A light beam across a cutting table watches the space behind its moving gantry, and each end of the beam needs a holder. It stands on the 2 mm top of a motor cover, on two M4 screws, 56 mm apart in the direction of travel. The sensor weighs 40 g, is 22 mm wide and 44 mm long, and has two M4 threads 20 mm apart in its base. The middle of that base should sit about 150 mm behind the rear screw and 40 to 50 mm above the cover.

The two sensors face each other over 2.3 m, so they must not go out of line when somebody catches a stalk with 100 N. 400 a year.

The sensor is light, so the hand sets the size. A single flat bar with one bend is enough: 6 mm S235, 22 mm wide like the sensor, laser cut and bent up by 17 degrees. The foot is 90 mm long and the arm 150 mm, which puts the sensor's seat 148 mm behind the rear screw and 44 mm up.

A 100 N pull upward at the tip acts 167 mm from the rear screw. There the bar is weakest, 17.5 mm wide beside the 4.5 mm hole: 100 x 167 / (17.5 x 6² / 6) = 159 MPa, below the 235 MPa yield, so it springs back. The same pull lifts the 2 mm cover at the rear screw with 100 x (167 + 56) / 56 = 398 N, which may leave the sheet bent. A sideways pull is held only by the two screws' grip on the 2 mm cover. Both pulls are to be tested on a cover.

Braking acts mostly along the bar and hardly bends it. The pieces are tumbled to take off sharp edges, then powder coated.

CAD program (CadQuery, mm):

```python
"""Sensor stalk. The origin is on the foot's underside at the bend, 24 mm behind the rear screw; y runs rearward and z up.
STALK_SCREWS and STALK_ROOT, the bend's place, are measured from the gantry's front."""

import math
import cadquery as cq

CLEAR = {3: 3.4, 4: 4.5, 5: 5.5, 6: 6.6, 8: 9, 10: 11}
STALK_SCREWS = (312, 368)
STALK_ROOT = 392
STALK_L = 150
STALK_T = 6
STALK_TILT = 17

tilt = math.radians(STALK_TILT)
front = STALK_SCREWS[0] - STALK_ROOT - 10
tip = (STALK_L * math.cos(tilt), STALK_L * math.sin(tilt))
inner_bend = (-STALK_T * math.tan(tilt / 2), STALK_T)

STALK_END = cq.Location((0, 0, 0), (1, 0, 0), STALK_TILT) * cq.Location((0, STALK_L - 18, STALK_T))  # the light barrier's seat

# Bent sheet
stalk = (
    cq.Workplane("YZ")
    .workplane(offset=-11)
    .polyline([
        (front, 0),
        (0, 0),
        tip,
        (tip[0] - STALK_T * math.sin(tilt), tip[1] + STALK_T * math.cos(tilt)),
        inner_bend,
        (front, STALK_T),
    ])
    .close()
    .extrude(22)
)
stalk = stalk.edges(cq.selectors.NearestToPointSelector((0, 0, 0))).fillet(2 * STALK_T)
stalk = stalk.edges(cq.selectors.NearestToPointSelector((0, *inner_bend))).fillet(STALK_T)

stalk = (
    stalk.copyWorkplane(cq.Workplane("XY"))
    .pushPoints([(0, y - STALK_ROOT) for y in STALK_SCREWS])
    .circle(CLEAR[4] / 2)
    .cutBlind(STALK_T)
)
stalk = (
    stalk.copyWorkplane(cq.Workplane(cq.Plane(STALK_END)))
    .rarray(1, 20, 1, 2)
    .circle(CLEAR[4] / 2)
    .cutBlind(-STALK_T)
)

result = stalk
```
